On the rod of a toy air pump, something has to end the pull after 150 mm. The rod is an ABS tube, 26 mm outside, and slides in a 36 mm bore. Measured from the rod's front end with the pump pushed home, the piston occupies the rod as far back as 16.5 mm, and the fixed guide's front face, a ring 26.7 mm inside and 29.4 mm outside, is at 244.8 mm. The part must therefore present its rear face at 94.8 mm.

A child may pull with 110 N, often with a jerk. Air has to flow past the part inside the bore. Each of the 50,000 pumps we build in a year needs one.

The part only has to be a shoulder, so I cut it from extruded tube, with no tool beyond the die. Choosing ABS, like the rod, lets solvent cement join the two without a hole that would weaken the rod.

The bore is 26.1 mm, a close slip fit for the cement. A length of 12 mm gives 980 mm² of joint, so 110 N is 0.11 MPa; the large margin is there for jerks. The outside is 30 mm, which covers the guide's whole 29.4 mm face and leaves 3 mm all round for air.

Its place on the rod is set by a jig when it is cemented. That position, and not the part's length, fixes the stroke.

The model, in FreeCAD:

```python
"""Stop collar. Cemented on the rod, it ends the pull on the guide cap.
x runs back along the rod from the collar's front face, which sits 82.8 mm behind the rod's front end"""

import FreeCAD as App
import Part
from FreeCAD import Vector

ROD_D = 26
SNUG = 0.1
STOP_D = 30
STOP_L = 12
outside = STOP_D
bore = ROD_D + SNUG
length = STOP_L

origin = Vector(0, 0, 0)
along_rod = Vector(1, 0, 0)

collar = Part.makeCylinder(outside / 2, length, origin, along_rod)
result = collar.cut(Part.makeCylinder(bore / 2, length, origin, along_rod))

Part.show(result)
```
